This small pinion carries a plastic wheel and passes its torque to the next gear of a servo. Heights are in mm from the thrust face that it runs on.
- It turns on a fixed, hardened 1.5 mm pin at up to 4,000 rpm, greased.
- The plastic wheel is 1.4 thick and sits at 0.15 to 1.55. It goes on from below and must neither slip nor touch the thrust face.
- It drives a steel wheel with 49 teeth, module 0.25, shift −0.4, at 1.8 to 2.8, on an axis 7.5 away. The pinion slides into mesh with it endwise, upper end first.
- Another gear runs above, from 3.1, and can rise by 0.15.
- Torque 21 mN m at stall, or 15 N at the teeth.
- Play on the pin shows up at the servo's horn; keep it under 0.02.
- 100,000 a year.

The mating wheel and the centres give 2 × 7.5 ÷ 0.25 − 49 = 11 teeth. A shift of +0.4 thickens their roots and leaves (2.325 − 1.515) ÷ 2 = 0.4 mm of steel over the bore.

The same teeth hold the plastic wheel. Over the lower 1.5 mm they are shortened from 3.4 to 3.0 mm across, so the wheel goes on up to a shoulder and is driven by the tooth flanks instead of by friction. The wheel's toothed hole is 2.96 mm across, and this press fit of 0.04 mm keeps the wheel from sliding down again. The hub reaches 0.1 mm below the wheel and is the thrust face.

The piece is metal injection moulded in 42CrMo4, parted at the shoulder so that the working teeth lie in one tool half, then reamed and hardened. The bore is 0.015 mm over the pin; whether it keeps that through hardening is checked by plug gauge on the first lot.

Total length is 3.0 mm, which leaves 0.1 mm of end play, or 0.25 mm when the gear above has risen. The upper tooth ends are chamfered to slide into mesh.

The model, in CadQuery:

```python
"""First pinion. Its teeth are shortened at the lower end, to press into the plastic first wheel up to the shoulder.

z = 0 is the pinion's own lower end, which is 0.05 above the face that it runs on when the end play is shared out.
"""

import math
import cadquery as cq

LEAD_IN = 0.3


class Teeth:
    def __init__(self, module, count, shift, topping, thinning):
        self.module, self.count, self.shift = module, count, shift
        self.topping, self.thinning = topping, thinning  # topping, in modules, blunts the tips; thinning, in mm, gives the backlash


PRESSURE_ANGLE, ROOT_FILLET = 20, 0.3  # the fillet in modules
FIRST_PINION = Teeth(0.25, 11, 0.4, 0.1, 0.015)
FIRST_PINION_H = 3
FIRST_WHEEL_T = 1.4
HUB_D, HUB_PROUD = 3, 0.1  # the hub stands proud of the plastic wheel, and is the thrust face
CENTRE_PIN_D = 1.5
GEAR_PLAY = 0.015


def tip_r(gear):
    return gear.module * (gear.count / 2 + 1 + gear.shift - gear.topping)


def root_r(gear):
    return gear.module * (gear.count / 2 - 1.25 + gear.shift)


def polar(radius, degrees):
    return radius * math.cos(math.radians(degrees)), radius * math.sin(math.radians(degrees))


def tooth_gap(gear, height):
    """The room between two teeth, on +X, with involute flanks and filleted roots."""
    pressure, pitch = math.radians(PRESSURE_ANGLE), gear.module * gear.count / 2
    base, root, beyond = pitch * math.cos(pressure), root_r(gear), tip_r(gear) + gear.module / 10
    thickness = gear.module * (math.pi / 2 + 2 * gear.shift * math.tan(pressure)) - gear.thinning
    start = max(base, root + 0.4 * gear.module)

    def on_flank(radius, side):
        roll = math.acos(min(base / radius, 1))
        half_tooth = thickness / (2 * pitch) + math.tan(pressure) - pressure - math.tan(roll) + roll
        return polar(radius, side * (180 / gear.count - math.degrees(half_tooth)))

    right, left = [
        [on_flank(start + (beyond - start) * (k / 4) ** 1.5, side) for k in range(5)] for side in (-1, 1)
    ]
    return (
        cq.Workplane("XY")
        .moveTo(*on_flank(root, -1))
        .lineTo(*right[0])
        .threePointArc(right[1], right[2])
        .threePointArc(right[3], right[4])
        .lineTo(beyond + gear.module, 0)
        .lineTo(*left[4])
        .threePointArc(left[3], left[2])
        .threePointArc(left[1], left[0])
        .lineTo(*on_flank(root, 1))
        .threePointArc((root, 0), on_flank(root, -1))
        .close()
        .extrude(height)
        .edges("|Z")
        .edges("<X")
        .fillet(ROOT_FILLET * gear.module)
    )


STUB_L = HUB_PROUD + FIRST_WHEEL_T
hub_r, crown_r = HUB_D / 2, tip_r(FIRST_PINION)
bore_r = (CENTRE_PIN_D + GEAR_PLAY) / 2
mouth_r = bore_r + LEAD_IN / 2  # a slim lead-in at each end of the bore

# The turned blank, its upper end chamfered so that the teeth slide into mesh
pinion = (
    cq.Workplane("XZ")
    .polyline([
        (mouth_r, 0),
        (hub_r - LEAD_IN / 2, 0),
        (hub_r, LEAD_IN / 2),
        (hub_r, STUB_L),
        (crown_r, STUB_L),
        (crown_r, FIRST_PINION_H - LEAD_IN),
        (crown_r - LEAD_IN, FIRST_PINION_H),
        (mouth_r, FIRST_PINION_H),
        (bore_r, FIRST_PINION_H - LEAD_IN),
        (bore_r, LEAD_IN),
    ])
    .close()
    .revolve(360, (0, 0), (0, 1))
)

gap = tooth_gap(FIRST_PINION, FIRST_PINION_H)
for k in range(FIRST_PINION.count):
    pinion = pinion.cut(gap.rotate((0, 0, 0), (0, 0, 1), (k + 0.5) * 360 / FIRST_PINION.count))

result = pinion
```
